A short belt drive turns at up to 3000 rpm on the face of an upright plate. Fitters work beside it, and wood dust settles on it. It needs a cover that comes off with two screws.

Datum: the screw shaft's axis and the plate's rear face.
- The plate is 15 mm thick. It reaches 30 mm to one side of the axis, 118 mm to the other, 45 mm up and 116 mm down.
- The second pulley is 70 mm along, adjustable by 2 mm either way. Both are 42 mm across their flanges and lie 17 to 39 mm from the datum face. The motor shaft ends at 40 mm.
- Motor nuts reach 38 mm above and below the axes.
- Each side edge of the plate has an M4 thread, level with the axes, 7.5 mm from the datum face.
- Build 120 a year.

A folded box in 1.5 mm DC01 does this with one laser-cut blank and four bends. Its outside is 151 × 90 mm and its front is 46 mm from the datum face, which leaves 4.5 mm inside over the end of the motor shaft. The height gives the motor nuts more than 5 mm.

The two side walls run the full 46 mm, down over the plate's edges. They locate the box sideways and bring its 5 mm holes over the M4 threads, so no brackets are needed. The upper and lower walls stop 1 mm short of the plate's front. They could not go further, because the plate stands behind both.

The walls do not meet at the corners. Slits of about 3 mm remain there, too narrow for a finger, and save welding. They let some dust in, which a toothed belt tolerates.

The model, in CadQuery:

```python
"""Belt guard."""

import math

import cadquery as cq

X, Y, Z = cq.Vector(1, 0, 0), cq.Vector(0, 1, 0), cq.Vector(0, 0, 1)
BOTH = (-1, 1)
COVER_T = 1.5
DRIVE_T = 15
DRIVE_FRONT = 30
PULLEY_SEAT = 17
PULLEY_W = 22
X_PLATE_W = 148
X_PLATE_UP = 45


def flange(corner, out, up, width, height, t):
    """A right-angle bend of radius t and its flange. corner: the middle of the edge where the outer faces would meet."""
    k = math.sqrt(0.5)
    return (
        cq.Workplane(cq.Plane(corner, xDir=out, normal=out.cross(up)))
        .moveTo(-2 * t, 0)
        .threePointArc((-2 * t + 2 * t * k, 2 * t - 2 * t * k), (0, 2 * t))
        .lineTo(0, height)
        .lineTo(-t, height)
        .lineTo(-t, 2 * t)
        .threePointArc((-2 * t + t * k, 2 * t - t * k), (-2 * t, t))
        .close()
        .extrude(width / 2, both=True)
    )


t, top = COVER_T, PULLEY_SEAT + PULLEY_W + 7
xs, ys = (-DRIVE_FRONT - t, X_PLATE_W - DRIVE_FRONT + t), (-X_PLATE_UP, X_PLATE_UP)
length, width = xs[1] - xs[0], ys[1] - ys[0]

guard = cq.Workplane("XY", origin=(sum(xs) / 2, 0, top - t)).box(
    length - 4 * t, width - 4 * t, t, centered=(True, True, False)
)
for side, x, y in zip(BOTH, xs, ys):
    guard = guard.union(flange(cq.Vector(x, 0, top), X * side, -Z, width - 5 * t, top, t))
    guard = guard.union(
        flange(cq.Vector(sum(xs) / 2, y, top), Y * side, -Z, length - 5 * t, top - DRIVE_T - 1, t)
    )

# side bolt holes
guard = guard.cut(
    cq.Workplane("YZ", origin=(xs[0], 0, DRIVE_T / 2)).circle(5 / 2).extrude(length)
)

result = guard
```
